Each fan of a server is lifted out by hand and has a plug at its rear corner. This part is what the fingers pinch, and it keeps the plug on its holder.

Datum: the rear face of the fan's frame, and the centre of a cross-shaped stub on it.

- Stub: PC-ABS, 5.6 mm wide and 8 mm high at its root, ribs 1.8 mm thick, 17.5 mm long, 0.6 degrees of draft, tips rounded 1 mm.
- Plug: 8 to 19 mm behind the face, 7 mm wide, from 6.5 to 21 mm below the centre. It slides on from the rear and must not slide off.
- The mating connector's top is 15 mm below the centre; the cover is 11.9 mm above it.
- Lifting force: up to 30 N.
- Must be easy to spot, and flame rated V-0.
- 70,000 a year, seven to a server.

Because the stub is PC-ABS, I mould the grip in the same plastic, V-0 grade, and weld it on by ultrasound. No screw or clip is needed. It is maroon, to mark it as a place to touch.

The body is 10 mm wide and 12 mm high, enough for two fingertips. Its pocket goes 10.5 mm over the stub with the stub's own draft, in two steps. The last 3 mm are narrower than the stub by 0.25 mm a side, and that is the material the weld melts. A shear joint of this size needs 0.2 to 0.3 mm; a plain press fit of 0.045 mm a side would be too little, and the scatter of two mouldings can use it up. The first 7.5 mm clear the stub by 0.05 mm a side, and guide the grip straight while it sinks in. The melt has room beside the stub's ribs. The pocket's floor is rounded 1 mm to match the tips. The side walls are about 1.9 to 2.6 mm.

At the rear a skirt 1.5 mm thick hangs to 12 mm below the centre. It covers the top 5.5 mm of the plug's rear face and so shuts the plug in, yet stays 3 mm above the connector. The mould parts at the skirt's face, and the body and pocket draw forward from there.

CAD program (OpenSCAD, mm):

```openscad
// Fan grip.

$fn = 96;
eps = 0.01;

DRAFT = 0.6;
// interference and clearance a side, and the length that is welded
MELT = 0.25;
SLIDE = 0.05;
WELD_L = 3;
FAN_L = 56;
// from the fan's inlet and axis
FAN_PLUG = [71.5, -22.8];
PLUG_L = 11;
FRAME_T = 2;
GRIP_Z = 9;
PLUG_Z = -2;

// A moulded block or pocket, with draft.
// blend rounds the edges of its far end; over prolongs it behind its origin.
module pad(width, height, depth, r, blend = 0, over = 0) {
    end_r = r - (depth - blend) * tan(DRAFT) - blend / cos(DRAFT);
    steps = 24;
    tip = blend > 0
        ? [for (i = [0:steps])
              let (a = DRAFT + (90 - DRAFT) * i / steps)
              [end_r + blend * cos(a), depth - blend + blend * sin(a)]]
        : [[end_r, depth]];

    hull()
        for (i = [-1, 1], j = [-1, 1])
            translate([i * (width / 2 - r), j * (height / 2 - r), 0])
                rotate_extrude()
                    polygon(concat(
                        [[0, -over], [r + over * tan(DRAFT), -over]],
                        tip,
                        [[0, depth]]
                    ));
}

TONGUE = [5.6, 8];  // width and height of the cross that carries the grip
GRIP_BLEND = 1;     // the radius of its tips
TONGUE_X = [FAN_L + FRAME_T, FAN_PLUG[0] + 4];

x = FAN_PLUG[0];
y = FAN_PLUG[1];
less = 2 * (x - 6.5 - TONGUE_X[0]) * tan(DRAFT);
skirt = x + PLUG_L / 2;
tight = less + 2 * MELT;
loose = less - 2 * SLIDE;
bottom = PLUG_Z - 1;
top = GRIP_Z + 6;

// welded by ultrasound on the frame's cross; its skirt shuts the plug in
module grip() {
    translate([skirt, y, GRIP_Z])
        rotate([0, -90, 0])
            pad(12, 10, skirt - (x - 6.5), 1.2);
    translate([skirt, y, (bottom + top) / 2])
        rotate([90, 0, 90])
            pad(10, top - bottom, x + 7 - skirt, 1.2);
}

module pocket() {
    translate([x - 6.5, y, GRIP_Z])
        rotate([90, 0, 90])
            pad(TONGUE[0] - tight, TONGUE[1] - tight, TONGUE_X[1] - (x - 6.5), 1.2,
                blend = GRIP_BLEND, over = eps);
}

// the mouth slides over the stub; only the last WELD_L of the pocket melts
module mouth() {
    translate([x - 6.5, y, GRIP_Z])
        rotate([90, 0, 90])
            pad(TONGUE[0] - loose, TONGUE[1] - loose, TONGUE_X[1] - WELD_L - (x - 6.5), 1.2,
                over = eps);
}

difference() {
    grip();
    pocket();
    mouth();
}
```
